The optics of a drone's camera ball tilt on two stub shafts, one at each end of a shelf. The same part shall serve both ends.

Distances along the tilt axis, from the ball's centre:
- 48 mm: the shelf's end face, 6 mm thick aluminium, tapped M3 at 20 mm each side of the axis.
- 57.5 to 60 mm: the ball's wall, with a 34 mm hole. The ball is split through the tilt axis, and its halves close round the shafts.
- 62 mm: inner face of a bearing, 30 × 42 × 7 mm. It comes in the arm that carries the ball, and its inner ring is bonded on the shaft.
- 73 mm: start of a motor rotor on one side, 12 mm long, and of an encoder ring on the other, 3 mm thick. Both have a 26 mm bore and are bonded. The ring's place sets a 0.3 mm sensing gap to a fixed sensor head, 5 mm thick with a 27 mm bore.

Peak torque is 0.7 N m, and shocks reach about 75 N a side. Camera cables pass through the middle. 48 a year.

Everything here is round and on one axis, and the bearing seat and the encoder's shoulder must run true to each other. Turning cuts them in one clamping. 6061-T6 is light, and the loads are small.

The steps follow the neighbours outward. A 50 mm flange, 5 mm thick, sits on the shelf with two M3 screws. Peak torque loads each by only 0.7 / 0.04 = 18 N. A shock square to the shelf asks more: 75 N at the bearing's middle, 17.5 mm out, tips the flange over the shelf's edge, 3 mm from the screws, and pulls each with 75 × 17.5 / 3 / 2 = 219 N. A tightened M3 clamps with over 1000 N, so the joint stays shut. A 33 mm neck passes the ball's hole with 0.5 mm all round and ends in the bearing's shoulder at 62 mm. The journal is 29.976 mm across, a close sliding fit in the bearing, so the arm can be pushed on once the ball is closed. Rotor and ring go on after it: at 33.8 and 36 mm outside, neither passes the bearing.

At 73 mm the shaft drops to 25.96 mm. This shoulder stops rotor or ring, so the sensing gap comes from a turned length and needs no setting. The seat runs to 85 mm for the rotor, and the shorter ring simply leaves part of it free, which passes the sensor head's bore with 0.5 mm all round.

An 18 mm bore takes the cables and still leaves a 4 mm wall under the rotor.

The model, in OpenSCAD:

```openscad
// Trunnion.

$fn = 96;

CLEAR_3 = 3.4;
YOKE_Y = 62;
BEARING = [30, 42, 7];
ROTOR_BORE = 26;
TILT_STACK = [75, 8];
SHELF = [144, 96, 6];
TRUNNION_SCREW_X = 20;
eps = 0.01;

JOURNAL = BEARING[0] / 2 - 0.012;
ROTOR_SEAT = ROTOR_BORE / 2 - 0.02;
TRUNNION_OUTSIDE = [
    [25, SHELF[1] / 2],
    [25, SHELF[1] / 2 + 5],
    [16.5, SHELF[1] / 2 + 5],
    [16.5, YOKE_Y],
    [JOURNAL, YOKE_Y],
    [JOURNAL, TILT_STACK[0] - 2.5],
    [JOURNAL - 0.5, TILT_STACK[0] - 2],
    [ROTOR_SEAT, TILT_STACK[0] - 2],
    [ROTOR_SEAT, 84.5],
    [ROTOR_SEAT - 0.5, 85]
];
TRUNNION_BORE = [[9, SHELF[1] / 2], [9, 85]];

// A turned piece from its outside and its bore, both rising in z.
module turning(outside, inside) {
    rotate_extrude()
        polygon(concat(outside, [for (i = [len(inside) - 1 : -1 : 0]) inside[i]]));
}

module trunnion() {
    difference() {
        turning(TRUNNION_OUTSIDE, TRUNNION_BORE);
        for (x = [TRUNNION_SCREW_X, -TRUNNION_SCREW_X])
            translate([x, 0, SHELF[1] / 2 - eps])
                cylinder(d = CLEAR_3, h = 5 + 2 * eps);
    }
}

trunnion();
```
